In a vehicle's lifting deck, a shaft across the body turns a horizontal pull into a push upward. Two inner arms are pulled, and two outer arms lift through rollers. All positions are from the shaft's middle, the same on both sides.

- Inner arms: 10 mm steel plates with 30.3 mm bores, inner faces at 39.6 mm, welded on. That distance must be right, because a crosshead 76 mm wide moves between them.
- Outer arms: the same plates, from 150 to 160 mm, welded on.
- Plain bushes: 25 mm bore, 16.5 mm long, flange face at 169.5 mm, in stands that end at 189 mm. The shaft must not wander sideways.
- All arms are 55 mm long and swing through 60°.
- Worst load: 2.0 kN pull on each inner arm; 2.65 kN on one roller and 1.35 on the other.
- 400 a year.

The distance between the inner arms should not depend on a welding jig. A 35 mm collar in the middle therefore ends at 39.6 mm on each side, and the arms are pushed against it. From there the shaft is 30 mm thick, so all four arms slide on from the ends.

Bending is greatest at the inner arms: 2,000 N x 133 mm / 2,651 mm³ = 100 MPa. The heavier roller adds a torque of 2,650 x 55 / 5,301 = 27 MPa. Together that is about 110 MPa, and S355 yields at 345 in this thickness and welds well.

The journals are 24.9 mm, which leaves 0.1 mm in the bushes. Their shoulders lie at 169.3 mm and keep 0.2 mm to each flange, so the shaft stays central. The shaft is turned from each end up to the collar. Small centre holes in both ends then carry it while the journals are ground. Plain 90° cones, 4 mm wide and 2 mm deep, couldn't: a machine's 60° centre touches those only with its tip. So these are 60° centre holes, 5.3 mm wide, with a 2.5 mm pilot bore. The centre bears on the cone, which is 2.4 mm deep. Its tip reaches 4.6 mm at most, and the pilot bore runs 5 mm deep, so the tip stays free.

The model, in CadQuery:

```python
"""Rocker shaft."""

import cadquery as cq

ROCKER_D = 30
ROCKER_COLLAR_D = 35
JOURNAL_D = 25
POST_X = 180
STAND_T = 18
ROCKER_HALF = POST_X - STAND_T / 2 - 1.7
JOURNAL_L = 21
BLOCK_W = 76
DRIVE_ARM_X = BLOCK_W / 2 + 1.6


def half_section(points):
    """The half section of a round piece, from (radius, z) points."""
    return cq.Workplane("XZ").polyline(points).close()


JOURNAL_R, CENTRE_HOLE, CENTRE_PILOT = JOURNAL_D / 2 - 0.05, 5.3, (2.5, 5)  # width of the centre holes; diameter and depth of their pilot bores
CENTRE_CONE, CENTRE_TIP = (CENTRE_HOLE - CENTRE_PILOT[0]) / 2 * 3 ** 0.5, CENTRE_PILOT[0] / 2 / 3 ** 0.5  # depths of the 60 degree cone, and of the drill's 120 degree point
ROCKER_END = [(ROCKER_COLLAR_D / 2, DRIVE_ARM_X), (ROCKER_D / 2, DRIVE_ARM_X), (ROCKER_D / 2, ROCKER_HALF - 0.5), (ROCKER_D / 2 - 0.5, ROCKER_HALF), (JOURNAL_R, ROCKER_HALF), (JOURNAL_R, ROCKER_HALF + JOURNAL_L - 1), (JOURNAL_R - 1, ROCKER_HALF + JOURNAL_L),
              (CENTRE_HOLE / 2, ROCKER_HALF + JOURNAL_L), (CENTRE_PILOT[0] / 2, ROCKER_HALF + JOURNAL_L - CENTRE_CONE),
              (CENTRE_PILOT[0] / 2, ROCKER_HALF + JOURNAL_L - CENTRE_PILOT[1]), (0, ROCKER_HALF + JOURNAL_L - CENTRE_PILOT[1] - CENTRE_TIP)]
ROCKER_SHAFT = [(r, -z) for r, z in ROCKER_END[::-1]] + ROCKER_END

result = half_section(ROCKER_SHAFT).revolve(360, (0, 0, 0), (0, 1, 0))
```
